- End plate in the air-side mouth of a heater's hollow spigot; it anchors two sprung temperature probes.
- Datum: spigot's end face, on its axis; up is outward.
- Spigot: aluminium, bore 24. An M32 x 1.5 nut must pass over the cap.
- Two 8.5 mm heater tubes at x = ±6.5 slide through by 0.3 mm as the heater warms.
- Two probe holders at y = ±7.5: body 6.9 x 10 long, head 8 across seating at +6. Each has a neck 6 across and 3.4 wide, centred at +3, for an M3 x 6 set screw.
- A 4.8 mm spring and a 5 mm ferrule must pull out with each holder.
- Each spring pushes its holder outward with 8 N.
- About 100 °C; 200 a year.

Four holes have to fit in a 24 mm bore, so the walls are thin and the load, 16 N in all, is light. Aluminium 6061 bar does it, turned, then drilled and slotted.

A pilot of 24.05 x 4 mm presses into the spigot. The flange above it is 26 mm across, which clears the nut, and 6 mm thick, which puts the holders' seat at the right height.

The heater tubes get 9 mm holes, so they slide freely. The probes get 7 mm bores, which let spring and ferrule out with the holder. That leaves 1 mm of metal at the pilot's edge and 1.9 mm between neighbouring holes.

Both set screws enter from the same side, so the cap is tapped in one set-up. They run parallel to the x axis, 1.5 mm clear of the tube's hole, and each starts in a 4 mm spot face. A slot 3 wide and 5 deep runs from each probe bore to the rim.

The model, in FreeCAD:

```python
"""Probe cap. Pressed into the spigot, it carries the probe holders; the heater tubes, called legs below, slide in it as the heater warms."""

import FreeCAD as App
import Part
from FreeCAD import Vector

LEG_HOLE_D = 9
SPIGOT_BORE = 24
LEG_X = 6.5
PROBE_Y = 7.5
CAP_D, CAP_H, CAP_SLOT_W, CAP_SLOT_DEPTH = 26, 6, 3, 5
CAP_PILOT_D, CAP_PILOT_L, CAP_BORE, CAP_BREAK = SPIGOT_BORE + 0.05, 4, 7, 0.3  # each bore passes a probe's spring and ferrule
SCREW_D, SCREW_L, SPOT_FACE_D = 3, 6, 4
HOLDER_NECK_D = 6
SCREWS = [Vector(HOLDER_NECK_D / 2 + SCREW_L, side * PROBE_Y, CAP_H / 2) for side in (-1, 1)]

cap = Part.makeCylinder(CAP_D / 2, CAP_H)
pilot = Part.makeCylinder(CAP_PILOT_D / 2, CAP_PILOT_L, Vector(0, 0, -CAP_PILOT_L))
cap = cap.fuse(pilot).removeSplitter()
ends = [e for e in cap.Edges
        if abs(e.CenterOfMass.z + CAP_PILOT_L) < 1e-4 or abs(e.CenterOfMass.z - CAP_H) < 1e-4]
cap = cap.makeChamfer(CAP_BREAK, ends)

cuts = []
through = CAP_H + CAP_PILOT_L + 2
for side in (-1, 1):
    cuts.append(Part.makeCylinder(LEG_HOLE_D / 2, through, Vector(side * LEG_X, 0, -CAP_PILOT_L - 1)))
    cuts.append(Part.makeCylinder(CAP_BORE / 2, through, Vector(0, side * PROBE_Y, -CAP_PILOT_L - 1)))

# slots run from the bores out through the rim
slot = Part.makeBox(CAP_SLOT_W, CAP_D / 2, CAP_SLOT_DEPTH + 1,
                    Vector(-CAP_SLOT_W / 2, PROBE_Y, CAP_H - CAP_SLOT_DEPTH))
cuts += [slot, slot.mirror(Vector(0, 0, 0), Vector(0, 1, 0))]

for seat in SCREWS:
    cuts.append(Part.makeCylinder(SCREW_D / 2, CAP_D / 2, Vector(0, seat.y, seat.z), Vector(1, 0, 0)))
    cuts.append(Part.makeCylinder(SPOT_FACE_D / 2, SCREW_L, seat, Vector(1, 0, 0)))

for tool in cuts:
    cap = cap.cut(tool)

result = cap.removeSplitter()
Part.show(result)
```
